There is an opening in the flat top of an AGV body through which a fitter reaches the drive unit. It needs a removable lid that keeps out dust and dropped parts. The opening is 390 mm across the vehicle and 206 mm along it, with 10 mm corners. Measure from its centre, with plus towards the vehicle's middle.

M4 threads are ready in the top sheet at 206 mm to either side, at +91 and −94 mm. An upright wall stands at +129 mm. Another removable cover begins at −128 mm and must come off without disturbing this one. The platform overhead leaves 90 mm of room. The lid may be leaned on by hand. Make 120 a year.

A flat lid is enough, because the top it lies on is flat and the load is only a hand. I cut it by laser from 2 mm DC01 and powder coat it. There is no fold, so it slides out easily through the 90 mm below the platform.

It measures 434 × 251 mm. Along the vehicle it ends at +124 mm, 5 mm from the wall, and at −127 mm, 1 mm from the next cover. That laps the opening by 21 mm at the wall, by 24 mm at the next cover and by 22 mm at the sides. The screws sit 11 mm in from the side edges.

The four holes are 4.5 mm for M4 and follow the threads at +91 and −94 mm. They are not symmetrical, but they are 185 mm apart whichever end comes first, so the lid also goes on turned end for end. If it ended at ±127 mm, it would then sit 3 mm further from the wall, reach 2 mm over the next cover and keep that from coming off alone. So the edge at the wall is 3 mm further in, at +124 mm. Both edges are 33 mm from their holes, and the lid fits either way round. Corners are rounded to 3 mm for the hand.

CAD program (build123d, mm):

```python
"""Service cover."""

from build123d import *

SKIN = 2
CLEAR = {3: 3.4, 4: 4.5, 5: 5.5, 6: 6.6, 8: 9, 10: 11, 12: 13.5}  # ISO 273 clearance holes
COVER_W = 434
SERVICE_Y = (449, 703)
SERVICE_SCREWS = [(x, -y) for x in (-206, 206) for y in (485, 670)]
WALL_TRIM = 3  # off the edge at the wall, so that the lid fits either way round
size = (COVER_W, SERVICE_Y[1] - SERVICE_Y[0] - WALL_TRIM, SKIN)
holes = [(x, y + sum(SERVICE_Y) / 2) for x, y in SERVICE_SCREWS]
diameter = CLEAR[4]
corner = 3

with BuildPart() as plate:
    with BuildSketch():
        with Locations((0, -WALL_TRIM / 2)):
            RectangleRounded(size[0], size[1], corner)
    extrude(amount=size[2])
    if holes:
        with Locations(*holes):
            Hole(diameter / 2)

result = plate.part
```
